Design the leg that joins the hub of a wheeled mast stand to one of its four casters, on the side that carries the push handle; 300 are needed a year. Measured outward from the mast's axis and up from the floor, the hub's sleeve reaches out to 51.75 mm, its two cheeks stand 30.8 mm apart and reach out to 150 mm, with M10 clamp bolts at (98, 226) and (135, 174) and 8 mm pins at (98, 174) and (135, 226), while the caster's shoe has its floor at 155 mm, cheeks 30.8 mm apart, M8 clamp bolts at (552, 197) and (582, 197) and a stem nut that begins at 619 mm. The handle's foot is held on top by two upright M8 bolts at 467 and 523 mm, a 3 mm cap closes the outer end, and on an uneven floor the caster pushes up with 417 N; its stem is at 630 mm, and its wheel can trail 42 mm further out.

The leg is a beam clamped at both ends, so a straight length of rectangular steel tube, 90 × 30 × 4 mm, does the job with saw cuts and drilling. The 30 mm width leaves 0.4 mm a side between the cheeks, and the inner end, at 54 mm, stays 2 mm clear of the hub's sleeve.

With the wheel trailing outward, the bending moment beyond the hub is 417 × 0.522 = 218 N m. The section's modulus is about 17,000 mm³, so the stress is only 13 MPa, and about 17 MPa at the outer hub holes. The height is there for the spacing of bolts and pins, and for stiffness under a tall mast.

Clamp bolts would squeeze a hollow tube. Their holes are therefore opened to 16.1 and 14.1 mm, for sleeves that are welded in, and countersunk so that the welds can be dressed flush between the cheeks. The pin holes stay at 8 mm, and are drilled through cheeks and leg together once the bolted base has been set level in its jig. Two 9 mm holes run from top to bottom for the handle. The outer end is mitred by 20 degrees. Its lowest point is at 612 mm, and the cap on it reaches 615 mm, clear of the stem nut.

The part in build123d (millimetres):

```python
"""Leg; x runs outward from the mast's axis, and z = 0 is the leg's mid-height, 200 mm above the floor."""

from math import cos, radians, sin
from build123d import *

CLEAR = {4: 4.5, 5: 5.5, 6: 6.6, 8: 9, 10: 11, 12: 13, 16: 16.5, 22: 22.5}  # ISO 273 and panel holes
LEG_W, LEG_H, LEG_R, LEG_Z = 30, 90, 6, 155
LEG_WALL, CRUSH_D, WELD_CHAMFER = 4, {8: 14, 10: 16}, 2  # the bolts clamp through sleeves, welded in and dressed flush
LEG_FROM = 54
LEG_TO = 596
LEG_MITRE = 20
HUB_BOLTS = ((98, 226), (135, 174))
HUB_PINS = ((98, 174), (135, 226))
LEG_PIN_D = 8
SHOE_BOLTS = ((552, 197), (582, 197))
POST_X = 495
FOOT_BOLT = 28
DOWN = (Align.CENTER, Align.CENTER, Align.MAX)


def facing(point, way):
    return Plane(point, z_dir=way)


def drill(plane, d, depth, spots=((0, 0),)):
    """Holes into the face that lies on plane."""
    with Locations(*[plane * Pos(*spot) for spot in spots]):
        Cylinder(d / 2, depth, align=DOWN, mode=Mode.SUBTRACT)


def box_tube(w, h, wall, r, start, end):
    """Rectangular tube along x."""
    with BuildSketch(Plane.YZ.offset(start)) as section:
        RectangleRounded(w, h, r)
        RectangleRounded(w - 2 * wall, h - 2 * wall, r - wall, mode=Mode.SUBTRACT)
    extrude(section.sketch, end - start)


LEG_MID = LEG_Z + LEG_H / 2
LEG_FLANKS = [Plane((0, -s * LEG_W / 2, 0), x_dir=(s, 0, 0), z_dir=(0, -s, 0)) for s in (1, -1)]


def mitre_leg(at):
    split(bisect_by=facing((at, 0, 0), (cos(radians(LEG_MITRE)), 0, sin(radians(LEG_MITRE)))), keep=Keep.BOTTOM)


with BuildPart() as leg:
    box_tube(LEG_W, LEG_H, LEG_WALL, LEG_R, LEG_FROM, LEG_TO + LEG_H)
    mitre_leg(LEG_TO)
    for d, bolts in ((10, HUB_BOLTS), (8, SHOE_BOLTS)):
        with Locations(*[flank * Pos(x * flank.x_dir.X, z - LEG_MID) for flank in LEG_FLANKS for x, z in bolts]):
            CounterSinkHole((CRUSH_D[d] + 0.1) / 2, CRUSH_D[d] / 2 + WELD_CHAMFER, LEG_W / 2, counter_sink_angle=90)
    drill(LEG_FLANKS[0], LEG_PIN_D, LEG_W, [(x, z - LEG_MID) for x, z in HUB_PINS])
    drill(Plane.XY.offset(LEG_H / 2), CLEAR[8], LEG_H, [(POST_X + x, 0) for x in (-FOOT_BOLT, FOOT_BOLT)])

result = leg.part
```
